- Lower body half of a robotic cat mouse; carries its works. 100,000 a year.
- Datum: axle line, mid-width; x aft, y across, z up (mm).
- Upper half: meets at z 0, rebate 0.95 inside the outline. Two 1.7 x 6 screws from below, x −13.9 and −18.9.
- Drive frames: 18.9 flanges, |y| 11–12.85; 17.9 spigots to 14, slotted 1.55 wide at the bottom beyond radius 8. 20 mN m each.
- Gears: reach radius 10.3 from |y| 14.1.
- Gear covers: 21.4 bore, |y| 13.8–15.2.
- Tyres: 36 across, from |y| 13.8.
- Main board: underside z 0.8, 1.2 hole and 1.2 x 1.5 slot at x −10.4, y ±8.3.
- Socket board: x −9.1 to −8.3, 10.4 wide, foot z −13.3; USB mouth downward at x −7, z −14.6.
- Ballast: x 0–12.8, 19.5 wide.
- Nose: 4 stem, 6.3 neck ahead of x −32.5, 5.6 flange behind x −30.6, 0.9 travel.
- Tail: 2.6 rod, 5.6 square head, x 14.3–16.2. Pulls: 20 N.

Nearly everything drops in from above, so I part the shell at z 0 and mould it in ABS, with 1.3 mm walls and 0.6° draft. Nose bore, tail pocket and side barrels are then open from above and have no undercut. With parallel walls, the tail pocket, 2.8 mm deep, and the socket board's slot, 4.9 mm deep, would drag on the mould's core. Their walls have the same 0.6°, which widens them at the top by 0.03 and 0.05 mm a side. The snout's end and inner walls, the tail collar's end, the sides of the barrels' notches and the ends of the lip's rim, 2 to 5 mm high, lean as much, at most 0.05 mm each.

Each barrel is bored 19.1 mm, with an 18 mm lip from |y| 13 that keeps the frame in. A 1.4 mm key at the bottom enters the frame's slot. It takes 20 mN m at about 8.5 mm, or 2.4 N. The barrels are notched beyond |y| 13.9, because the gears reach past their bore.

The flanks are flat at |y| 12.8 and flare slightly ahead, 0.6 to 1 mm clear of the tyres. The belly is 16 mm deep and leaves 2 mm to the floor.

Screw wells rise to z 0 and leave a 0.8 mm floor under the heads, on which the board lies. Two 1.1 mm dowels place the board. A slot holds the socket board, and a stop and two cheeks hold the ballast. A 0.7 mm lip along snout and rump enters the upper half's rebate.

The model, in CadQuery:

```python
"""Lower shell."""

import math
import cadquery as cq

BODY_R, RUMP_X = 16, 1.4
SNOUT_X, SNOUT_EDGE, SNOUT_ANGLE = -32.5, 0.4, 32
SNOUT = [(RUMP_X, BODY_R), (-6, 15.7), (-15, 13.3), (-25, 8.5), (SNOUT_X, 4.1)]
FLANK, FLANK_FLARE = 12.8, 8  # the flats that clear the wheels
BARREL_R = 10.6
BARREL_END, NOTCH_W, NOTCH_FROM = 15.2, 14, 13.9  # the lower barrels are notched for the first gears
BARREL_BORE_R, BARREL_LIP_R, BARREL_LIP = 9.55, 9, 13
COLLAR_D, COLLAR_X = 4.6, 18.6
WALL, RIB, DRAFT = 1.3, 0.95, 0.6
LIP_H, LIP_INSET, LIP_PLAY, LIP_RUNS = 0.7, 0.95, 0.1, ((-26.6, -15.5), (11.6, 13.6))
KEY_W, KEY_R = 1.4, 8.1  # takes the motors' reaction
PLAY = 0.05
LEAD_IN, LEAD_ANGLE = 0.3, 30  # depth and angle of the lead-ins on guide ribs and dowels
NOSE_TRAVEL = 0.9  # it clicks at 0.6; then the flange meets its guide, and the ball the snout
NECK_BORE = 6.7
SNOUT_WALL = 1.9
STEM_BORE = 4.2
STEM_END = -27.9
GUIDE_T = 1.1
NOSE_FLANGE_D, NOSE_FLANGE_T = 5.6, 1
BUFFER_T = 1.5
TAIL_D = 2.6
TAIL_X, TAIL_SEAT_W = 14.3, 7.6
TAIL_HEAD, TAIL_HEAD_T, TAIL_HEAD_CORNER, TAIL_ROOT = 5.6, 1.9, 1.5, 0.6  # it fills its pocket, so it can't fold under a pull
SCREW_L = 6
CLEAR_D = 1.9
WELL_D = 3.6
SHELL_SCREWS, SHELL_SEAT = [(-13.9, 0), (-18.9, 0)], 0
FLOAT = 0.1
WING_Z = -2.4
COVER_R = 11.55
BOARD_T, BOARD_Z = 0.8, 0.8  # the parts hang under the main board, and its sockets lie on top
BOARD_REST_X, BOARD_REST_Y = 13.1, 2.7
DOWELS = [(-10.4, 8.3), (-10.4, -8.3)]
DOWEL_D = 1.1
DOWEL_POST_D = 2.1
BUTTON_X = STEM_END + BUFFER_T
USB_SIZE, USB_MOUTH, USB_OVERHANG, USB_WINDOW = (7.4, 5.5, 2.5), -14.6, 1.3, (3.2, 8.2)  # Micro-USB B
SOCKET_BOARD_X, SOCKET_BOARD_W, SOCKET_BOARD_TOP = -9.1, 10.4, WING_Z - 0.15
SLOT_TOP, SLOT_GRIP, SLOT_PLAY = -8.4, 0.9, 0.15
KEEL_FROM = 0
KEEL_W = 19.5
KEEL_PLAY, KEEL_STOP_W, KEEL_STOP_TOP, KEEL_CHEEK_RUN, KEEL_CHEEK_TOP = 0.15, 12, -11.5, (8.1, 10.6), -3.5  # its pocket
BOARD_TOP = BOARD_Z + BOARD_T
SOCKET_EDGE = USB_MOUTH + USB_OVERHANG
LEAD_FLARE = LEAD_IN * math.tan(math.radians(LEAD_ANGLE))
SLOPE = math.tan(math.radians(DRAFT))


def polar(radius, angle):
    return radius * math.cos(math.radians(angle)), radius * math.sin(math.radians(angle))


def turned(*corners):
    """A solid of revolution about z through corners (radius, z)."""
    return cq.Workplane("XZ").polyline(corners).close().revolve(360, (0, 0, 0), (0, 1, 0))


def post(d, tip, root):
    """A round post or core pin along z, d across at its tip and drafted toward its root."""
    return turned((0, tip), (d / 2, tip), (d / 2 + SLOPE * abs(root - tip), root), (0, root))


def rib(x0, x1, y0, y1, tip, root):
    """A rib along z, of that outline at its tip and drafted toward its root."""
    grow = 2 * SLOPE * abs(root - tip)
    return (
        cq.Workplane(cq.Plane(((x0 + x1) / 2, (y0 + y1) / 2, root), (1, 0, 0), (0, 0, tip - root)))
        .rect(abs(x1 - x0) + grow, abs(y1 - y0) + grow)
        .extrude(abs(root - tip), taper=DRAFT)
    )


def guide_rib(x0, x1, y0, y1, tip, root):
    """A rib with a lead-in round its tip."""
    shoulder = tip + math.copysign(LEAD_IN, root - tip)
    lead_in = (
        cq.Workplane(cq.Plane(((x0 + x1) / 2, (y0 + y1) / 2, shoulder), (1, 0, 0), (0, 0, tip - root)))
        .rect(abs(x1 - x0), abs(y1 - y0))
        .extrude(LEAD_IN, taper=LEAD_ANGLE)
    )
    return rib(x0, x1, y0, y1, shoulder, root).union(lead_in)


def rod(d, x0, x1):
    """A cylinder on the body's long axis."""
    return cq.Workplane("YZ", origin=(x0, 0, 0)).circle(d / 2).extrude(x1 - x0)


def end_wall(x, z, way, side):
    """All that lies behind a drafted wall across the body, which passes x at height z. What it ends lies toward +x (way 1) or -x (-1), and widens toward the seam."""
    size = 6 * BODY_R
    return cq.Workplane(cq.Plane((x, 0, z), (0, 1, 0), (way, 0, -side * SLOPE))).rect(size, size).extrude(size)


def profile(inset):
    """Half the teardrop's outline, that far under its skin. The skin itself has a rounded edge at the snout."""
    crown = cq.Edge.makeSpline(
        [cq.Vector(*p) for p in SNOUT],
        [cq.Vector(-1, 0), cq.Vector(*polar(1, 180 + SNOUT_ANGLE))],
    )
    setback = 0 if inset else SNOUT_EDGE * math.tan(math.radians((90 - SNOUT_ANGLE) / 2))
    stations = [k / 10 * (1 - setback / crown.Length()) for k in range(11)]
    tangents = [crown.tangentAt(s) for s in stations]
    points = [crown.positionAt(s) + cq.Vector(-t.y, t.x) * inset for s, t in zip(stations, tangents)]
    r = BODY_R - inset
    x, y = polar(r, 45)
    outline = (
        cq.Workplane()
        .moveTo(RUMP_X + r, 0)
        .threePointArc((RUMP_X + x, y), (RUMP_X, r))
        .spline(points[1:], tangents=[tangents[0], tangents[-1]], includeCurrent=True)
    )
    end_x = points[-1].x
    if not inset:
        end_x, end_y = SNOUT_X, SNOUT[-1][1] - setback
        x, y = polar(SNOUT_EDGE, 135 + SNOUT_ANGLE / 2)
        outline = outline.threePointArc((end_x + SNOUT_EDGE + x, end_y + y), (end_x, end_y))
    return cq.Face.makeFromWires(outline.lineTo(end_x, 0).close().val())


def slab(half_width, side):
    """All that lies above (side 1) or below (-1) the seam between two drafted flanks."""
    deep = BODY_R + 2
    narrow = half_width - deep * SLOPE
    return (
        cq.Workplane("YZ", origin=(-3 * BODY_R, 0, 0))
        .polyline([(half_width, 0), (narrow, side * deep), (-narrow, side * deep), (-half_width, 0)])
        .close()
        .extrude(6 * BODY_R)
    )


def barrel(radius, half_length, side):
    return (
        cq.Workplane("XZ", origin=(0, half_length + 1, 0))
        .circle(radius)
        .extrude(2 * half_length + 2)
        .intersect(slab(half_length, side))
    )


def between_wheels(inset):
    """Seen from above: the flanks run straight past the gear covers, and flare ahead of them."""
    y, ahead = FLANK - inset, 2 * BODY_R
    right = [(ahead, y), (-COVER_R, y), (-COVER_R - ahead, y + ahead * math.tan(math.radians(FLANK_FLARE)))]
    return right + [(x, -y) for x, y in reversed(right)]


def teardrop(inset, side):
    """The upper or lower half of the body, that far under its skin."""
    flanks = (
        cq.Workplane(cq.Plane((0, 0, 0), (1, 0, 0), (0, 0, side)))
        .polyline(between_wheels(inset))
        .close()
        .extrude(BODY_R + 1, taper=DRAFT)
    )
    return cq.Workplane(obj=profile(inset)).revolve(180, (0, 0, 0), (side, 0, 0)).intersect(flanks)


def lip():
    """It stands inside the upper shell's rebate, on a rim that fades into the lower shell's wall."""
    inset, fade = LIP_INSET + LIP_PLAY, BODY_R / 2
    rim, crest = cq.Workplane(), cq.Workplane()
    for x0, x1 in LIP_RUNS:  # along the snout and round the rump
        rim = rim.union(rib(x0, x1, -BODY_R, BODY_R, 0, -fade))
        crest = crest.union(cq.Workplane(origin=((x0 + x1) / 2, 0, 0)).rect(x1 - x0, 2 * BODY_R).extrude(LIP_H))
    rim = rim.intersect(teardrop(WALL / 2, -1))
    crest = crest.intersect(cq.Workplane(obj=profile(inset)).extrude(LIP_H).mirror("XZ", union=True))
    low = profile(inset + RIB + 0.2).translate(cq.Vector(0, 0, -fade)).outerWire()
    high = profile(inset + RIB).translate(cq.Vector(0, 0, LIP_H)).outerWire()
    inner = cq.Workplane(obj=cq.Solid.makeLoft([low, high], True)).mirror("XZ", union=True)
    return rim.union(crest).cut(inner)


def outer_body(side):
    """The outside of a shell: teardrop, side barrels and tail collar."""
    body = (
        rod(COLLAR_D, BODY_R, COLLAR_X)
        .faces(">X")
        .edges()
        .fillet(0.4)
        .intersect(slab(BODY_R, side))
        .union(teardrop(0, side))
        .union(barrel(BARREL_R, BARREL_END, side))
    )
    for x, way in ((SNOUT_X, 1), (COLLAR_X, -1)):  # drafted from 1 mm past the seam, so that the cut crosses the rounded edges cleanly
        body = body.intersect(end_wall(x, -side, way, side))
    return body


def tail_pocket():
    """Square, so that the tail can't turn, and drafted up past the board's rests; a cone leads from it into the rod's bore."""
    back, half, r = TAIL_X + TAIL_HEAD_T + PLAY, (TAIL_HEAD + PLAY) / 2, (TAIL_D + PLAY) / 2
    mouth = half + SLOPE * (half + BOARD_TOP)
    cone = cq.Solid.makeCone(r + TAIL_ROOT, r, TAIL_ROOT, cq.Vector(back, 0, 0), cq.Vector(1, 0, 0))
    return (
        cq.Workplane("YZ", origin=(TAIL_X - RIB, 0, 0))
        .polyline([(half, -half), (mouth, BOARD_TOP), (-mouth, BOARD_TOP), (-half, -half)])
        .close()
        .extrude(TAIL_HEAD_T + 2 * RIB)
        .faces("<Z")
        .edges("|X")
        .fillet(TAIL_HEAD_CORNER)
        .intersect(end_wall(TAIL_X - PLAY, -half, 1, -1))
        .intersect(end_wall(back, -half, -1, -1))
        .union(cq.Workplane(obj=cone))
    )


def bowl(side):
    """What both shells share: the wall, the seats of the drive, the plunger's guide and the tail's seat."""
    deep = side * BODY_R
    guide_x = SNOUT_X + SNOUT_WALL + NOSE_FLANGE_T + NOSE_TRAVEL + SLOPE * NOSE_FLANGE_D / 2
    room = (
        teardrop(WALL, side)
        .intersect(end_wall(SNOUT_X + SNOUT_WALL, side * NOSE_FLANGE_D / 2, 1, side))
        .union(barrel(BARREL_BORE_R, BARREL_LIP, side))
        .union(barrel(BARREL_LIP_R, BARREL_END + 1, side))
        .cut(rib(guide_x, guide_x + GUIDE_T, -BODY_R, BODY_R, 0, deep))
        .cut(rib(TAIL_X + FLOAT, COLLAR_X, -TAIL_SEAT_W / 2, TAIL_SEAT_W / 2, 0, deep))
    )
    neck = rod(NECK_BORE, SNOUT_X - 1, BUTTON_X).intersect(
        end_wall(SNOUT_X + NOSE_TRAVEL + PLAY, side * NECK_BORE / 2, -1, side)
    )
    return (
        outer_body(side)
        .cut(room)
        .cut(rod(STEM_BORE, SNOUT_X - 1, BUTTON_X))
        .cut(neck)
        .cut(rod(TAIL_D + PLAY, TAIL_X, COLLAR_X + 1))
    )


def board_rests(tip, root):
    """Two ribs before the tail's head; the main board's rear edge lies between those of the two shells."""
    return [rib(BOARD_REST_X, TAIL_X + 0.3, way * BOARD_REST_Y - RIB / 2, way * BOARD_REST_Y + RIB / 2, tip, root) for way in (1, -1)]


def socket_slot_outline():
    """In the socket board's own plane: x across the body, y up. The sides are drafted."""
    half = SOCKET_BOARD_W / 2 + SLOT_PLAY
    mouth = half + SLOPE * (SOCKET_BOARD_TOP - SOCKET_EDGE - SLOT_GRIP)
    right = [(half - SLOT_GRIP, SOCKET_EDGE), (half, SOCKET_EDGE + SLOT_GRIP), (mouth, SOCKET_BOARD_TOP)]
    return right + [(-x, y) for x, y in reversed(right)]


def belly_openings():
    """The two screw wells and the window of the charging socket."""
    x = SOCKET_BOARD_X + BOARD_T + USB_SIZE[2] / 2
    window = rib(x - USB_WINDOW[0] / 2, x + USB_WINDOW[0] / 2, -USB_WINDOW[1] / 2, USB_WINDOW[1] / 2, -BODY_R - 1, SOCKET_EDGE + 1)
    return [window, *(post(WELL_D, SHELL_SEAT, -BODY_R - 1).translate((*at, 0)) for at in SHELL_SCREWS)]


def keel_pocket():
    """A stop ahead of the keel weight and a cheek on each side; the board's rests stand behind it."""
    x, y = KEEL_FROM - KEEL_PLAY, KEEL_W / 2 + KEEL_PLAY
    stop = guide_rib(x - RIB, x, -KEEL_STOP_W / 2, KEEL_STOP_W / 2, KEEL_STOP_TOP, -BODY_R)
    return [stop, *(guide_rib(*KEEL_CHEEK_RUN, way * y, way * (y + RIB), KEEL_CHEEK_TOP, -BODY_R) for way in (1, -1))]


# screw wells, the socket board's slot, the keel's pocket and the main board's rests
edge = SOCKET_BOARD_W / 2
inside = rib(SHELL_SCREWS[1][0], SHELL_SCREWS[0][0], -WELL_D / 2, WELL_D / 2, 0, -BODY_R)
for at in SHELL_SCREWS:
    inside = inside.union(post(WELL_D + 2 * RIB, 0, -BODY_R).translate((*at, 0)))
for way in (1, -1):
    inside = inside.union(
        rib(
            SOCKET_BOARD_X - FLOAT - RIB,
            SOCKET_BOARD_X + BOARD_T + FLOAT + RIB,
            way * (edge - SLOT_GRIP),
            way * (edge + SLOT_PLAY + RIB),
            SLOT_TOP,
            -BODY_R,
        )
    )
for part in board_rests(0, -BODY_R) + keel_pocket():
    inside = inside.union(part)
for at in DOWELS:
    inside = inside.union(post(DOWEL_POST_D, 0, -BODY_R).translate((*at, 0)))
inside = inside.intersect(teardrop(WALL / 2, -1))

shell = bowl(-1).union(inside).union(lip())

pads = (
    cq.Sketch()
    .push([((BOARD_REST_X + TAIL_X - PLAY) / 2, way * BOARD_REST_Y) for way in (1, -1)])
    .rect(TAIL_X - PLAY - BOARD_REST_X, RIB)
    .push(SHELL_SCREWS)
    .circle(WELL_D / 2 + RIB)
    .push([((SHELL_SCREWS[0][0] + SHELL_SCREWS[1][0]) / 2, 0)])
    .rect(WELL_D, WELL_D)
    .push(DOWELS)
    .circle(DOWEL_POST_D / 2)
    .clean()
)
shell = shell.union(cq.Workplane().placeSketch(pads).extrude(BOARD_Z))

dowel = turned(
    (0, BOARD_Z),
    (DOWEL_D / 2, BOARD_Z),
    (DOWEL_D / 2, BOARD_TOP),
    (DOWEL_D / 2 - LEAD_FLARE, BOARD_TOP + LEAD_IN),
    (0, BOARD_TOP + LEAD_IN),
)
for at in DOWELS:  # they set the switch to the nose, and the LED to the tail
    shell = shell.union(dowel.translate((*at, 0)))

shell = shell.cut(tail_pocket())
shell = shell.cut(
    cq.Workplane(origin=(0, 0, -SCREW_L)).pushPoints(SHELL_SCREWS).circle(CLEAR_D / 2).extrude(2 * SCREW_L)
)

keys = (
    rib(-KEY_W / 2, KEY_W / 2, -BODY_R, BODY_R, -KEY_R, -BARREL_BORE_R)
    .intersect(slab(BARREL_END, -1))
    .cut(slab(BARREL_LIP, -1))
)
shell = shell.union(keys)

notches = rib(-NOTCH_W / 2, NOTCH_W / 2, -BODY_R, BODY_R, -1, -BODY_R).cut(slab(NOTCH_FROM, -1))
shell = shell.cut(notches)

slot = (
    cq.Workplane("YZ", origin=(SOCKET_BOARD_X - RIB, 0, 0))
    .polyline(socket_slot_outline())
    .close()
    .extrude(BOARD_T + 2 * RIB)
    .intersect(end_wall(SOCKET_BOARD_X - FLOAT, SOCKET_EDGE, 1, -1))
    .intersect(end_wall(SOCKET_BOARD_X + BOARD_T + FLOAT, SOCKET_EDGE, -1, -1))
)
shell = shell.cut(slot)
for opening in belly_openings():
    shell = shell.cut(opening)

result = shell
```
